Kibble for a pet robot must be stored and dropped a portion at a time by one turning part. Heights are from the bowl's floor, on the turning axis.

- Hold 25 g of 8 mm kibble in at least ten portions; pass 12 mm pieces. No kibble may fall through the floor's drop hole during filling.
- Bowl: 41.2 mm radius at the floor, opening upward by 1°. A tower, 17 mm radius and 12 mm high, fills its middle, with a bearing collar of 5 to 6.2 mm radius at 21.2 mm.
- Drop hole: a 30° sector of the floor, from 18.4 mm radius to the wall, and 1.5 mm wider on each side.
- Closed lid: a level roof at 29 mm.
- Shaft: 5 mm with flats 3 mm apart, tip at 2.5 mm; 0.034 N m, 10 rpm.
- Optical switch, on the drop hole's side, its top at 20.6 mm: a 3.2 mm slot at 11.2 mm radius, open from above down to 15.8 mm. It must see every portion and a home position.
- Lifts out by hand for washing. 50,000 a year.

The 12 mm piece fixes the number of pockets. Twelve leave 12.9 mm clear at the mouth; thirteen would leave 11.9 mm. One of the twelve is roofed and waits over the drop hole during filling, which leaves eleven portions of 6.9 ml.

Every pocket wall falls away by 3° downward, so kibble loosens as it drops. The vanes are 0.85 mm thick at the foot and thicker above, with sloped tops that shed pieces into the pockets. The gap to the bowl also grows downward, from 0.5 to 0.75 mm, and lets crumbs through.

The conical hub covers the tower. Beneath it, three crossing ribs ride on the collar and hold the foot 0.3 mm off the floor; a spindle reaches down to the shaft's flats and simply slips off. Twelve tabs pass through the switch: eleven are 2.4 mm wide, and one of 4.4 mm marks home.

It is moulded in PP, which washes well, and parts at the vanes' shoulder without slides.

CAD program (FreeCAD, mm):

```python
"""Pocket wheel. z = 0 lies 70 mm below the bowl's floor; the drop hole and the switch lie toward -y."""

import math
import FreeCAD as App
import Part
from FreeCAD import Vector

DRAFT = 1.0
RIB_DRAFT = 0.75
GAP = 0.3
PLAY = 0.2  # of a slip fit: twice what a moulding strays
POCKETS, POCKET_R, POCKET_HUB_R, POCKET_H, CROWN_H = 12, 39.6, 20, 27, 1.2
POCKET_DRAFT, POCKET_EDGE, POCKET_RIDGE = 3, 0.85, 1.2  # every wall falls away toward the exit, where it is thinnest
BOWL_R = 41.2
BOWL_FLOOR_Z = 70
WHEEL_GAPS = (0.75, 0.5)  # round the pocket wheel, at its foot and at its shoulder, so that a crumb that enters falls through
DECK_Z = 82
SPINDLE_R, SPINDLE_COLLAR_Z = 4.5, 91.2
STEPPER_Z = 62.5
STEPPER_SHAFT_D, STEPPER_FLATS, STEPPER_SHAFT_L = 5, 3, 10
INDEX_R = 11.2
INDEX_TAB_Z = DECK_Z + 4.6
INDEX_TAB_W, HOME_TAB_W = 2.4, 4.4

ORIGIN, Z_AXIS = Vector(0, 0, 0), Vector(0, 0, 1)


def sin(degrees):
    return math.sin(math.radians(degrees))


def cos(degrees):
    return math.cos(math.radians(degrees))


def tan(degrees):
    return math.tan(math.radians(degrees))


def post(foot, tip, d, draft=RIB_DRAFT):
    """A boss, or the hole that a core pin leaves: d across at its tip, wider toward its foot."""
    radii = (d / 2 + abs(tip - foot) * tan(draft), d / 2)[::1 if tip > foot else -1]
    return Part.makeCone(*radii, abs(tip - foot), Vector(0, 0, min(foot, tip)))


def pad(x, y, foot, tip, length, width, turn=0.0):
    """A rib, block or pocket: length by width at its tip, wider toward its foot."""
    ends = []
    for z, more in ((foot, abs(tip - foot) * tan(RIB_DRAFT)), (tip, 0)):
        a, b = length / 2 + more, width / 2 + more
        ends.append(Part.makePolygon([Vector(-a, -b, z), Vector(a, -b, z), Vector(a, b, z), Vector(-a, b, z), Vector(-a, -b, z)]))
    solid = Part.makeLoft(ends, True, True)
    solid.rotate(ORIGIN, Z_AXIS, turn)
    solid.translate(Vector(x, y, 0))
    return solid


def outline(points):
    """A closed, flat face."""
    return Part.Face(Part.makePolygon(points + points[:1]))


def turned(points, start=0.0):
    """A profile of (radius, z), revolved about z from the start angle."""
    solid = outline([Vector(r, 0, z) for r, z in points]).revolve(ORIGIN, Z_AXIS, 360)
    solid.rotate(ORIGIN, Z_AXIS, start)
    return solid


POCKET_FOOT_Z, POCKET_TOP_Z = BOWL_FLOOR_Z + GAP, BOWL_FLOOR_Z + POCKET_H
SHOULDER_Z = POCKET_TOP_Z - POCKET_RIDGE
POCKET_LEAN = (SHOULDER_Z - POCKET_FOOT_Z) * tan(POCKET_DRAFT)


def flats_wire(z, d, flats):
    """A circle of diameter d with two flats."""
    r, y = d / 2, flats / 2
    x = math.sqrt(r**2 - y**2)
    return Part.Wire([
        Part.Arc(Vector(x, -y, z), Vector(r, 0, z), Vector(x, y, z)).toShape(),
        Part.LineSegment(Vector(x, y, z), Vector(-x, y, z)).toShape(),
        Part.Arc(Vector(-x, y, z), Vector(-r, 0, z), Vector(-x, -y, z)).toShape(),
        Part.LineSegment(Vector(-x, -y, z), Vector(x, -y, z)).toShape(),
    ])


def flatted(foot, tip, d, flats):
    """A shaft end or its bore with two flats: d and flats at its tip, drafted toward its foot."""
    more = 2 * abs(tip - foot) * tan(0.5)
    return Part.makeLoft([flats_wire(foot, d + more, flats + more), flats_wire(tip, d, flats)], True, True)


def bowl_wall(z, more=0.0):
    return (BOWL_R + more + (z - BOWL_FLOOR_Z) * tan(DRAFT), z)


def stepper_flats(z, play=0.0):
    """The 28BYJ-48's shaft: 5 mm, 3 across its flats."""
    return Part.Face(flats_wire(z, STEPPER_SHAFT_D + play, STEPPER_FLATS + play))


low, shoulder, top, lean = POCKET_FOOT_Z, SHOULDER_Z, POCKET_TOP_Z, POCKET_LEAN
crown, bore_z, hub = top + CROWN_H, STEPPER_Z + STEPPER_SHAFT_L - 5.5, POCKET_HUB_R - POCKET_LEAN - POCKET_EDGE
foot_r, rim_r = (bowl_wall(z, -gap)[0] for z, gap in zip((low, shoulder), WHEEL_GAPS))

# The seams of the revolved walls start inside a vane or a rib, so that no pocket's wall is split
vane_angle, rib_angle = 180 / POCKETS, 30
rim = turned([(POCKET_R, low), (foot_r, low), (rim_r, shoulder), (rim_r - 0.05, top),
              (POCKET_R - lean + POCKET_RIDGE, top), (POCKET_R - lean, shoulder)], vane_angle)
cap = turned([(0, low), (POCKET_HUB_R - lean, low), (POCKET_HUB_R, shoulder), (POCKET_HUB_R - 0.3, top), (0, crown)], vane_angle)
cap = cap.cut(turned([(0, low), (hub, low), (hub - 0.25, top - 1.5), (0, crown - 1.6)], rib_angle))

edge = POCKET_EDGE / 2
section = [(edge, low), (edge + lean, shoulder), (edge + lean - POCKET_RIDGE, top)]
section += [(-half, z) for half, z in section[::-1]]
vanes = []
for k in range(POCKETS):
    vane = outline([Vector(hub, y, z) for y, z in section]).extrude(Vector(BOWL_R - hub, 0, 0))
    vane.rotate(ORIGIN, Z_AXIS, (k + 0.5) * 360 / POCKETS)
    vanes.append(vane)
# One pocket is roofed. It stands over the drop hole while the others are filled
side = (BOWL_R + 1) * tan(180 / POCKETS)
roof = outline([Vector(0, 0, top - 1.6), Vector(-side, -BOWL_R - 1, top - 1.6), Vector(side, -BOWL_R - 1, top - 1.6)])
roof = roof.extrude(Vector(0, 0, 1.6))
vanes = roof.multiFuse(vanes).removeSplitter()
vanes = vanes.common(turned([(hub + 0.4, low), (POCKET_R + 0.4, low), (POCKET_R + 0.4, top), (hub + 0.4, top)]))

tabs = []  # one for each pocket, read by the index switch, and a wide one for the roofed pocket
for k in range(POCKETS):
    angle = k * 360 / POCKETS - 90
    tabs.append(pad(INDEX_R * cos(angle), INDEX_R * sin(angle), top - 0.6, INDEX_TAB_Z, 1, INDEX_TAB_W if k else HOME_TAB_W, angle))

# its ribs ride on the bowl's collar
spindle = post(crown, bore_z, 2 * SPINDLE_R - 0.2)
spindle = spindle.multiFuse([pad(0, 0, crown, SPINDLE_COLLAR_Z, 2 * hub + 1, 1.1, 60 * k + rib_angle) for k in range(3)])
spindle = spindle.common(turned([(0, bore_z), (POCKET_HUB_R, bore_z), (POCKET_HUB_R, top - 0.8), (0, crown - 0.8)]))

wheel = rim.multiFuse([cap, vanes, spindle] + tabs).removeSplitter()
wheel = wheel.cut(stepper_flats(bore_z, PLAY).extrude(Vector(0, 0, 6)))
wheel = wheel.cut(flatted(bore_z + 6, crown - 2, STEPPER_SHAFT_D - 0.4, STEPPER_FLATS - 0.3))
wheel = wheel.cut(post(bore_z, bore_z + 0.6, STEPPER_SHAFT_D - 0.3, 45))

result = wheel.removeSplitter()
Part.show(result)
```
